Fingers must not reach a pair of gears that turn under a round table while people work at its rim. The fence round them is to be made of two identical pieces, 400 a year.

Datum: the table's axis and the top of the steel bed below it. The gear is 258 mm across the tips. Its pinion, 60 mm across, is at x = -62, y = 140. The table's underside runs 35 mm above the bed and must never touch the fence. The bed is free from x = -220 to 220 and y = -237 to 218, and the fence stands on it.

A slot of up to 6 mm is safe if the teeth are 10 mm or more behind it, and a round hole of up to 8 mm if they are 5 mm or more behind it. A grease nozzle of 7 mm must reach the pinion from outside, in line with x = -62. Grease, spatter, no load beyond a knock.

Two L-shaped strips make a closed rectangle with one bend each. Each is 1.9 mm S235, laser cut and folded once to 90 degrees, with legs of about 288 and 343 mm. Turned half round against each other they make a fence of 290 x 345 mm, measured outside.

That leaves 14 mm from the gear's tips to the sheet, and more at the pinion. The strip is 30 mm high, so the slot under the table is 5 mm: safe at that distance, and enough not to rub.

An 8 mm hole at half height admits the nozzle. It is 205 mm along the shorter leg, which puts it opposite the pinion in one piece. The pinion's teeth are 28 mm behind it. In the other piece the same hole faces the large gear, with the teeth 30 mm behind it. Both are well past the 5 mm that a round 8 mm hole needs. One drawing then serves both.

The sheet is thick enough to weld to a heavy bed and to take a knock.

CAD program (OpenSCAD, mm):

```openscad
// Gear guard, drawn lying on the outside of its shorter leg.
//
// x runs along that leg from its free end, z along the longer leg, and y across the strip from its half height.
// On the bed the strip stands on edge, with y upright.

$fn = 96;
eps = 0.01;

function polar(r, angle, centre = [0, 0]) = centre + r * [cos(angle), sin(angle)];

SMALL_BOX_CENTRES = 50;
LARGE_BOX_CENTRES = 63;
MOTOR_AT = [-175, -186];
LINK_X = MOTOR_AT[0] + SMALL_BOX_CENTRES;
PINION_X = LINK_X + LARGE_BOX_CENTRES;

// guard round the table's gears, 5 under the table
FENCE_X = 145;
FENCE_Y = [-145, 200];
FENCE_H = 30;
FENCE_T = 1.9;
GREASE_HOLE = 8;
FENCE_FLATS = [2 * FENCE_X - 3 * FENCE_T, FENCE_Y[1] - FENCE_Y[0] - 3 * FENCE_T];

// A strip that lies along x on y = 0 and then folds up.
module bent_section(flats, angle, t, r) {
    centre = [flats[0], r + t];
    outer = polar(r + t, angle - 90, centre);
    inner = polar(r, angle - 90, centre);
    steps = ceil($fn * angle / 360);
    polygon(concat(
        [[0, t], [0, 0]],
        [for (i = [0 : steps]) polar(r + t, -90 + angle * i / steps, centre)],
        [polar(flats[1], angle, outer), polar(flats[1], angle, inner)],
        [for (i = [steps : -1 : 0]) polar(r, -90 + angle * i / steps, centre)]
    ));
}

GREASE_AT = [FENCE_X - FENCE_T - PINION_X, 0];

module guard() {
    difference() {
        rotate([90, 0, 0])
            linear_extrude(FENCE_H, center = true)
                bent_section(FENCE_FLATS, 90, FENCE_T, FENCE_T);
        translate([GREASE_AT[0], GREASE_AT[1], -eps])
            cylinder(d = GREASE_HOLE, h = FENCE_T + 2 * eps);
    }
}

guard();
```
